One end of a floor robot's sweeping roller turns in a small ball bearing. This part holds that bearing in the robot's body and comes out downward together with the roller.

Taking the roller's axis as datum, and the inner end of the bearing as zero along it:
- The bearing is a shielded 683: 3 mm bore, 7 mm outside, 3 mm wide. The roller's 3 mm pin ends flush with its outer face.
- The body's pocket is open below, at least 12.4 mm wide, with its roof 6.1 mm above the axis.
- A removable frame props the part from below, 6 mm under the axis, and stops it endways at 9.2 mm.
- The roller runs at 1,200 rpm. A jam at this end puts about 10 N on the bearing.
- The outer ring must not turn, and hair and dust should not reach the bearing from outside.

Yearly need: 60,000.

A square block cannot turn in a straight-sided pocket, so the outside is 12 x 12 mm with corners of 2.5 mm, and 9 mm long. That leaves 0.1 mm of play under the pocket's roof and 0.2 mm at each side, enough to lift it in and out by hand.

With only 10 N to carry, a plastic will do. I mould it in acetal, which keeps its size in the damp and holds a press fit. The seat is 6.92 mm across for the 7 mm ring, and 3 mm deep, so the bearing lies flush with the open face.

Behind the seat the bore narrows to 5.8 mm. This shoulder touches the outer ring alone; the inner ring and the pin's end turn in free space. The bore stops 1.6 mm short of the far end, and that closed end keeps hair out. All of it draws from the open face, so the mould needs no slide.

CAD program (CadQuery, mm):

```python
"""Bearing block. Holds the idle end's 683 bearing; its open face lies on z = 0."""

import cadquery as cq

DRAFT = 0.6
TIGHT = 0.08  # press fits in holes that are moulded to 0.04
BLOCK, BLOCK_X = 12, (-86, -77)

length = BLOCK_X[1] - BLOCK_X[0]
lead = 0.3

outline = cq.Sketch().rect(BLOCK, BLOCK).vertices().fillet(2.5)
block = cq.Workplane("XY").placeSketch(outline).extrude(length, taper=DRAFT)

# A straight hole with a chamfer at its mouth.
block = block.cut(cq.Workplane("XY").circle((7 - TIGHT) / 2).extrude(3))
block = (
    block.faces("<Z")
    .edges("%CIRCLE")
    .edges(cq.selectors.RadiusNthSelector(-1))
    .chamfer(lead)
)

pocket = (
    cq.Workplane("XY", origin=(0, 0, 3))
    .circle(5.8 / 2)
    .extrude(length - 1.6 - 3, taper=DRAFT)
)

result = block.cut(pocket)
```
